Please design the cover over a serving robot's base, in glossy white. Datum: floor under the body axis, x left, y rear, in mm.

Inside it must clear wheels out to x ±198, y ±75, 160 high; castors sweeping radius 41 round (±150, −130) and (±170, 228), 50 high; above these their plates, 60 x 50, at height 70, turned 18° in front and 35° behind to follow the cover's corners; and decks x ±120, y −76 to 196, 216 high. Separate blocks, bonded inside its skirt, stand on the chassis at height 30 and take three screws a side at x ±227, y 0 to 100.

A mast carries the torso, whose rim only presses a foam ring on top, at height 271, within x ±94, y −92 to 91; behind y 66 that ring lies on the hatch. The mast's foot, 122 x 138, is lowered through at y 5. Behind, a removable hatch 168 wide reaches from the top down to height 29.6.

Four sensor sleeves of 31.6 diameter look out level at x ±60 and ±162, height 214. A touch band in front, 64 high and ±216 wide at its top with ends sloping at 62°, moves back 14. Floors are mopped; stay 20 or more above them. We build 200 a year.

A large, smooth, painted cover at 200 a year suits vacuum forming: ABS, one simple tool, and a router for the openings. The 3 mm wall is a mean after forming: about 0.49 m² of surface is drawn from a skirt opening of 0.22 m², 2.2 times as much, so the sheet must start at 6 to 7 mm. Corners come out thinner than the mean; measure them on the first piece. The shape narrows all the way up, from about 500 mm wide at the skirt to about 290 at the top edge, so it leaves the tool freely. Squarish corners in plan make room for the castors.

The skirt ends 22 mm above the floor. The mast's opening is 128 x 146, which gives the foot 3 mm at each side and 4 mm front and rear. It runs into the hatch's opening, 169.2 wide for a gap of 0.6 a side. Finger notches sit at the lower corners. Only a 7 mm strip is left under the hatch, so the cover needs care until it is fixed.

The front is cut away 2.5 mm clear of the touch band, which can then slide in. Sensor holes are 32 mm, bored level and not square to the surface, so the sensors look straight out.

The model, in CadQuery:

```python
"""Dome."""

import math
import cadquery as cq

WALL = 3
DOME_ROWS = [
    (0, 253, -184, 299, 50, 4.3, 4.2), (60, 248, -177, 295, 50, 4.3, 4.2), (130, 236, -157, 288, 50, 4, 4.2), (195, 213, -133, 271, 55, 3.4, 4), (236, 188, -116, 246, 75, 3, 3.9),
    (251, 170, -110, 226, 105, 2.8, 3.8), (254, 158, -107, 213, 120, 2.7, 3.8), (262, 156, -105, 211, 120, 2.7, 3.8), (270, 154, -103, 209, 120, 2.7, 3.8), (271, 146, -96, 201, 120, 2.7, 3.8)]
SKIRT_Z, PLINTH_Z = 22, DOME_ROWS[-1][0]
MAST_OPENING = (128, 146, 12)  # in the plinth, under the torso
HATCH_W, HATCH_Y, HATCH_GAP, SILL_Z, FINGER_NOTCH = 168, 66, 0.6, 29, 20  # behind the torso, over the batteries and the control board
BUMPER_Z = 64
BUMPER_HALF = 216
BUMPER_SLOPE = 62
BUMPER_CORNER = 12
BUMPER_GAP = 2.5
SONAR_Z = 214
SONAR_HOLE = 32
SONAR_X = (162, 60, -60, -162)
UPRIGHT_Y = (-42, 52)
MAST_Y = sum(UPRIGHT_Y) / 2


def smooth(rows):
    """Rows along a fair curve: the corners between the given rows are cut twice."""
    for _ in range(2):
        rows = [rows[0], *(tuple(u + (v - u) * t for u, v in zip(a, b)) for a, b in zip(rows, rows[1:]) for t in (0.25, 0.75)), rows[-1]]
    return rows


def oval(count, upper, lower):
    """Points round a unit superellipse, from its lowest one; 2 is an ellipse, 5 nearly square."""
    for k in range(count):
        u, v = math.sin(2 * math.pi * k / count), -math.cos(2 * math.pi * k / count)
        n = upper if v > 0 else lower
        r = (abs(u) ** n + abs(v) ** n) ** (-1 / n)
        yield u * r, v * r


def heading(before, here, after):
    a, b = here - before, after - here
    return a.normalized() * b.Length + b.normalized() * a.Length if a.Length and b.Length else a + b


def skin(rings, depth):
    """The loft through rings of points, sunk by depth along its normals, so that two of them leave an even wall."""
    count, half, last, sections = len(rings[0]), len(rings[0]) // 2, len(rings) - 1, []
    marks = [0]
    for k in range(half):
        marks.append(marks[-1] + sum((ring[k + 1] - ring[k]).Length for ring in rings))
    marks = [m / marks[-1] for m in marks]
    for i, ring in enumerate(rings):
        below, above = rings[max(i - 1, 0)], rings[min(i + 1, last)]
        shifts = [heading(below[k], p, above[k]).cross(heading(ring[k - 1], p, ring[(k + 1) % count])).normalized() * depth for k, p in enumerate(ring)]
        if i in (0, last):  # the ends stay flat
            axis = (ring[count // 3] - ring[0]).cross(ring[2 * count // 3] - ring[0]).normalized()
            shifts = [s + axis * ((-depth if i else depth) - s.dot(axis)) for s in shifts]
        points, edges = [p + s for p, s in zip(ring, shifts)], []
        for side, at in ((points[:half + 1], marks), ([*points[half:], points[0]], [1 - m for m in marks[::-1]])):
            ends = [cq.Vector((side[b] - side[a]).x / (at[b] - at[a]), 0, 0) for a, b in ((0, 1), (-2, -1))]
            edges.append(cq.Edge.makeSpline(side, tangents=ends, parameters=at, scale=False))
        sections.append(cq.Wire.assembleEdges(edges))
    return cq.Solid.makeLoft(sections)


def dome_body(depth=0):
    return skin([[cq.Vector(half * u, mid + v * (rear - mid if v > 0 else mid - front), z) for u, v in oval(48, n_rear, n_front)] for z, half, front, rear, mid, n_front, n_rear in smooth(DOME_ROWS)], depth)


def sonar_seats(body):
    """Places on the dome's shoulder; each looks out level, the way that the dome faces there."""
    for x in SONAR_X:
        line = cq.Edge.makeLine(cq.Vector(x, -400, SONAR_Z), cq.Vector(x, 0, SONAR_Z))
        touch = min(line.intersect(body).Vertices(), key=lambda v: v.Y)
        face = min(body.Faces(), key=lambda f: f.distance(touch))
        normal = face.normalAt(touch.Center())
        level = cq.Vector(normal.x, normal.y, 0)
        yield cq.Plane(touch.Center(), cq.Vector(0, 0, 1).cross(level), level)


HATCH_OPENING_W, HATCH_OPENING_Y, HATCH_SHOULDER_Z = HATCH_W + 2 * HATCH_GAP, HATCH_Y - MAST_OPENING[2] - 1, 205


def bumper_band(gap=0):
    """The band as seen from the front, carried on to the floor and grown by gap."""
    slope, high = math.radians(BUMPER_SLOPE), BUMPER_Z + gap
    low_half = BUMPER_HALF + BUMPER_Z / math.tan(slope) + gap / math.sin(slope)
    top_half = low_half - high / math.tan(slope)
    return (
        cq.Workplane("XZ")
        .polyline([(-low_half, 0), (low_half, 0), (top_half, high), (-top_half, high)])
        .close()
        .extrude(300)
        .edges("|Y")
        .edges(">Z")
        .fillet(BUMPER_CORNER + gap)
    )


body = dome_body()
dome = (
    cq.Workplane(obj=body)
    .cut(cq.Workplane(obj=dome_body(WALL)))
    .intersect(cq.Workplane(origin=(0, 0, SKIRT_Z)).box(600, 700, 300, centered=(True, True, False)))
)

mast_opening = (
    cq.Workplane(origin=(0, MAST_Y, PLINTH_Z))
    .box(MAST_OPENING[0], MAST_OPENING[1], 4 * WALL)
    .edges("|Z")
    .fillet(MAST_OPENING[2])
)
dome = dome.cut(mast_opening)

# the hatch's opening begins under the torso
hatch_top = (
    cq.Workplane(origin=(0, HATCH_OPENING_Y, HATCH_SHOULDER_Z))
    .box(HATCH_OPENING_W, 300, 100, centered=(True, False, False))
    .edges("|Z")
    .fillet(MAST_OPENING[2])
)
dome = dome.cut(hatch_top)

# and ends at the sill, with a finger notch on each side
hatch_back = (
    cq.Workplane("XZ", origin=(0, 220, SILL_Z))
    .rect(HATCH_OPENING_W, 300, centered=(True, False))
    .extrude(-100)
)
finger_notches = (
    cq.Workplane("XZ", origin=(0, 220, SILL_Z + FINGER_NOTCH / 2))
    .slot2D(HATCH_OPENING_W + FINGER_NOTCH, FINGER_NOTCH)
    .extrude(-100)
)
dome = dome.cut(hatch_back.union(finger_notches))

for plane in sonar_seats(body):
    dome = dome.cut(cq.Workplane(plane).circle(SONAR_HOLE / 2).extrude(0.75 * SONAR_HOLE, both=True))

dome = dome.cut(bumper_band(BUMPER_GAP))

result = dome
```
